- The upright pivot on which an aircraft's tail swings to steer.
- Datum: the underside of the lower lug that holds it; heights run up.
- Lugs: PA12, at 0 to 1.3 mm and 6.1 to 7.4 mm, each with a 1.20 mm hole. The upper hole is countersunk from above, 1.8 mm across and 0.3 mm deep. The pin must stay fixed in them.
- Barrel of the tail: PA12, from 1.45 to 5.95 mm, with a 1.25 mm bore. It turns on the pin, 30° each way.
- Load: up to 47 mN·m that tries to tip the barrel, when the tail is trimmed by hand; far less in flight.
- Fitted last, from above, with the barrel already between the lugs.
- Nothing may stand out below the lower lug.
- Used indoors, handled often, never oiled in service.
- 20 a year.

Tipping the barrel with 47 N·mm puts about 10 N on each end of a 4.5 mm length, close beside the lugs. The pin is therefore loaded mostly in shear, at about 9 MPa, and the holes decide its diameter.

It measures 1.21 mm, but for a knurl near the head. That is 0.01 mm tight in the lugs and leaves 0.04 mm of play in the barrel, so one straight pin serves as both seat and pivot. The spread of a drilled hole can use up that 0.01 mm, so a straight knurl bites into the upper lug. It runs from 0.4 to 1.2 mm below the head, clear of the countersink, and measures 1.26 mm across its crests, 0.06 mm more than the hole. It enters last, and so never passes through the barrel's bore.

The shank is 7.1 mm long and ends 0.3 mm inside the lower lug at nominal size. A printed mount can come out 0.2 mm low: a shank of the full 7.4 mm would then stand out by as much, while this one still ends 0.1 mm inside. At nominal size, 0.7 mm of its full diameter sits in the lower lug. A head 2 mm across and 0.4 mm high stops it on top, and a chamfered tip finds the holes on the way down.

Stainless 303 turns cleanly from bar in one chucking and stays free of rust when handled.

The part in CadQuery (millimetres):

```python
"""Kingpin."""

import cadquery as cq

LEAD_IN = 0.15
PIN_SEAT = 1.2
PIN_GRIP = 0.01
PRINT_GAP = 0.3
CLEVIS_LUG_T = 1.3
BARREL_H = 4.5
TIP_INSIDE = 0.3  # from the lower lug's underside, as a printed mount can come out 0.2 low
KINGPIN = dict(d=PIN_SEAT + PIN_GRIP, length=BARREL_H + PRINT_GAP + 2 * CLEVIS_LUG_T - TIP_INSIDE, head_d=2, head_h=0.4)
KNURL_D, KNURL_FROM, KNURL_TO, KNURL_RIDGES = 1.26, 0.4, 1.2, 12  # across the crests; below the head, clear of the upper lug's countersink


def headed_pin(d, length, head_d, head_h):
    """The head bears on z = 0, the top of the upper lug. The pin is drawn upside down: its shank runs along +z, toward the lower lug."""
    return (
        cq.Workplane("XZ")
        .polyline([(0, -head_h), (head_d / 2 - LEAD_IN, -head_h), (head_d / 2, LEAD_IN - head_h), (head_d / 2, 0), (d / 2, 0),
                   (d / 2, length - 2 * LEAD_IN), (d / 2 - LEAD_IN, length), (0, length)])
        .close()
        .revolve(360, (0, 0), (0, 1))
    )


def make_kingpin():
    """The pin with its straight knurl, which bites into the upper lug."""
    root = 0.1  # the ridges reach so far in from their crests, well into the shank
    ridge = (
        cq.Workplane("XY", origin=(0, 0, KNURL_FROM))
        .polyline([(0, 0), (-root, root), (-root, -root)])
        .close()
        .extrude(KNURL_TO - KNURL_FROM)
        .val()
    )
    knurl = cq.Workplane("XY").polarArray(KNURL_D / 2, 0, 360, KNURL_RIDGES).eachpoint(lambda loc: ridge.moved(loc))
    return headed_pin(**KINGPIN).union(knurl)


result = make_kingpin()
```
